Each wheel of a skid-steered rover turns on its own stub shaft, driven by a belt pulley between two bearings. Distances run outward from the inner bearing's inner face.

- Inner bearing: 17 × 30 × 7, at 0 to 7.
- Pulley: 20 mm bore, 21 long, at 8.5 to 29.5, keyed 6 × 6 × 18.
- Outer bearing: 20 × 42 × 12, at 32 to 44.
- Seal sleeve: 20 mm bore, at 44 to 53.
- Wheel hub: 20 mm bore, at 53 to 85, with the same key. An M6 screw and a 26 mm washer hold it on from outside.
- Tyre's middle: at 74.
- Loads: 800 N across the shaft at the tyre in a kerb drop, and up to 30 N m of torque either way.
- The hub must come off with hand tools; the pulley stays on for good. Mud and water reach the hub end.

The yearly need is 20.

Bending is worst at the outer bearing, where 800 N acts on a 36 mm overhang. I turn the shaft from C45 and blacken it.

A 26 mm collar, 2.5 mm wide, separates pulley and outer bearing and gives both a shoulder. From there the shaft steps down to 17 mm for the inner bearing, so everything goes on from its own end. The pulley's seat is 0.03 mm over size for a press fit; the hub's is 0.04 mm under, so the wheel comes off by hand as long as the seat is clean. Blackening alone does not keep rust away in mud and water, and with only 0.04 mm of play rust would lock the hub on. So I have seat and key coated with waterproof grease each time the wheel goes on. The M6 thread stays free of it, as thread locker holds the screw.

The end stops at 84.5, half a millimetre inside the hub, so the washer clamps the hub and not the shaft.

A 9 mm bore, 56 mm deep, saves about 28 g. The bending stress at the bearing is still only 28.8 N m / 753 mm³ = 38 MPa. The torque adds a shear of 30 N m / 1506 mm³ = 20 MPa; together they count as √(38² + 3 × 20²) = 51 MPa, about a sixth of C45's yield. At 30 N m each key presses with 3 kN on a flank of 12 × 3.5 mm in the shaft, or 71 MPa, which C45 takes. The bore ends before the outer keyseat and the M6 thread.

CAD program (FreeCAD, mm):

```python
"""Axle. z = 0 is its inner end. The wheel hub goes on with waterproof grease on seat and key."""

import math
import FreeCAD as App
import Part
from FreeCAD import Vector

PITCH = {2: 0.4, 2.5: 0.45, 3: 0.5, 4: 0.7, 5: 0.8, 6: 1, 8: 1.25, 10: 1.5}
CORE = {2: 1.6, 2.5: 2.05, 3: 2.5, 4: 3.3, 5: 4.2, 6: 5, 8: 6.8, 10: 8.5}
SLIP, SEAT, PRESS = 0.04, 0.01, 0.03  # off or on the shaft: sliding in the wheel hub, at a ball bearing, pressed into the pulley
LEAD = 0.5  # lead-in chamfer
CASE_X = 178
CASE_FLOOR = 3
COVER_X = 203
BELT_X = (CASE_X + CASE_FLOOR + COVER_X) / 2  # the pulley's middle
LARGE_L = 21
INNER_BEARING = (17, 30, 7)
INNER_BEARING_X = 173
OUTER_BEARING, OUTER_BEARING_X = (20, 42, 12), 205  # 6004
AXLE_D = 20
AXLE_END_X = 257.5
AXLE_BORE = (9, 56)
AXLE_KEY = (6, 18)
AXLE_KEY_XS = (BELT_X, 242)


def toward(a, b, length):
    return tuple(p + (q - p) * length / math.dist(a, b) for p, q in zip(a, b))


def section(points):
    """Half section of a turned piece through (radius, z); a third number chamfers that corner."""
    outline = []
    for before, here, after in zip(points[-1:] + points, points, points[1:] + points[:1]):
        outline += [toward(here[:2], near[:2], here[2]) for near in (before, after)] if len(here) > 2 else [here]
    corners = [Vector(r, 0, z) for r, z in outline]
    return Part.Face(Part.makePolygon(corners + corners[:1]))


def turned(points):
    return section(points).revolve(Vector(0, 0, 0), Vector(0, 0, 1), 360)


def tapped(size, depth):
    """A blind tapped hole down from z = 0, with the tap drill's run-on and point."""
    core, end = CORE[size] / 2, depth + 2 * PITCH[size]
    return turned([(0, 0), (size / 2, 0), (size / 2, -depth), (core, -depth), (core, -end), (0, -end - 0.6 * core)])


def keyseat(shaft_d, key, z):
    """The seat of a key in a shaft, on its +x side."""
    x, r = shaft_d / 2, key[0] / 2
    low, high = z - key[1] / 2 + r, z + key[1] / 2 - r
    slot = Part.Wire([
        Part.LineSegment(Vector(x, r, low), Vector(x, r, high)).toShape(),
        Part.Arc(Vector(x, r, high), Vector(x, 0, high + r), Vector(x, -r, high)).toShape(),
        Part.LineSegment(Vector(x, -r, high), Vector(x, -r, low)).toShape(),
        Part.Arc(Vector(x, -r, low), Vector(x, 0, low - r), Vector(x, r, low)).toShape(),
    ])
    return Part.Face(slot).extrude(Vector(-keyseat_depth(key), 0, 0))


def keyseat_depth(key):
    return key[0] / 2 + 0.5


z = lambda x: x - INNER_BEARING_X
small, pulley, seat, hub = (INNER_BEARING[0] + SEAT) / 2, (AXLE_D + PRESS) / 2, (AXLE_D + SEAT) / 2, (AXLE_D - SLIP) / 2
collar, past, end = z(BELT_X + LARGE_L / 2), z(OUTER_BEARING_X + OUTER_BEARING[2]), z(AXLE_END_X)
axle = turned([(0, 0), (small, 0, LEAD), (small, INNER_BEARING[2]), (pulley, INNER_BEARING[2], LEAD), (pulley, collar), (13, collar), (13, z(OUTER_BEARING_X)),
               (seat, z(OUTER_BEARING_X)), (seat, past), (hub, past + 1), (hub, end, LEAD), (0, end)])
for x in AXLE_KEY_XS:
    axle = axle.cut(keyseat(AXLE_D + 0.1, AXLE_KEY, z(x)))
axle = axle.cut(tapped(6, 15).translated(Vector(0, 0, end)))
axle = axle.cut(Part.makeCylinder(AXLE_BORE[0] / 2, AXLE_BORE[1]))

result = axle
Part.show(result)
```
